Live and neutral of a C14 mains inlet need a contact blade each: two per unit, 400,000 a year.

Take the front of the inlet's plastic floor as datum. IEC 60320 fixes the contact: 4 × 2 mm, standing 12 mm forward. The floor is 3 mm thick and is moulded round the blade. Behind it, a 1.5 mm² stranded wire must be held mechanically before it is soldered. Neighbouring blades stand 7 mm away, measured across the 2 mm thickness. There is room for 10 mm behind the floor.

It carries 10 A continuously. A cord's socket pushes and pulls with up to 20 N per blade, and must find the tip easily. The joint must solder readily after months in store.

Brass C260 is blanked at the full 2 mm thickness, coined, pierced and tinned for soldering. At 10 A the 8 mm² section carries 1.25 A/mm².

The tip thins from 2 to 1 mm over its last 1.5 mm and narrows to 3.2 mm, so the socket's springs open gradually.

Inside the floor the blade widens to a 5.4 mm barb, 0.8 mm behind the front. Its square shoulder resists pulling, and its taper to the rear resists pushing.

The tail is 7 mm wide and 6.5 mm long, with a 2 mm eye that the wire is hooked through before soldering. It widens only in the blade's own plane, so the 5 mm gap to the next blade is kept.

The model, in FreeCAD:

```python
"""Power blade. Moulded into the inlet's floor by a barb; behind it is the solder tail, with the eye that its wire is hooked through.
The floor's front is at y = 16, and the tip points to -Y."""

import FreeCAD as App
import Part
from FreeCAD import Vector

FLANGE_T = 2
BODY_L = 19
CAVITY_L = 18
BLADE_W = 4
BLADE_T = 2
BLADE_L = 12
TIP_L = 1.5
TIP_T = 1
TAIL_W, TAIL_L, TAIL_EYE, EYE_Y = 7, 6.5, 2, BODY_L + 3.5
FLOOR_Y = CAVITY_L - FLANGE_T

length = BLADE_L

tip, half, barb = FLOOR_Y - length, BLADE_W / 2, FLOOR_Y + 0.8
edge = [
    (half - 0.4, tip),
    (half, tip + TIP_L),
    (half, barb),
    (half + 0.7, barb),
    (half + 0.2, BODY_L - 0.6),
    (TAIL_W / 2, BODY_L),
    (TAIL_W / 2, BODY_L + TAIL_L),
]
outline = [Vector(x, y, -BLADE_T / 2) for x, y in edge + [(-x, y) for x, y in edge[::-1]]]
blade = Part.Face(Part.makePolygon(outline + outline[:1])).extrude(Vector(0, 0, BLADE_T))

corners = [
    e
    for e in blade.Edges
    if abs(e.CenterOfMass.x) > TAIL_W / 2 - 0.01 and e.CenterOfMass.y > BODY_L + TAIL_L - 0.01
]
blade = blade.makeFillet(1.5, corners)
blade = blade.cut(Part.makeCylinder(TAIL_EYE / 2, BLADE_T + 2, Vector(0, EYE_Y, -BLADE_T / 2 - 1)))

for side in -1, 1:  # coined lead-in
    wedge = [
        Vector(-half, tip, side * TIP_T / 2),
        Vector(-half, tip + TIP_L, side * BLADE_T / 2),
        Vector(-half, tip, side * BLADE_T / 2),
    ]
    blade = blade.cut(Part.Face(Part.makePolygon(wedge + wedge[:1])).extrude(Vector(BLADE_W, 0, 0)))

result = blade
Part.show(result)
```
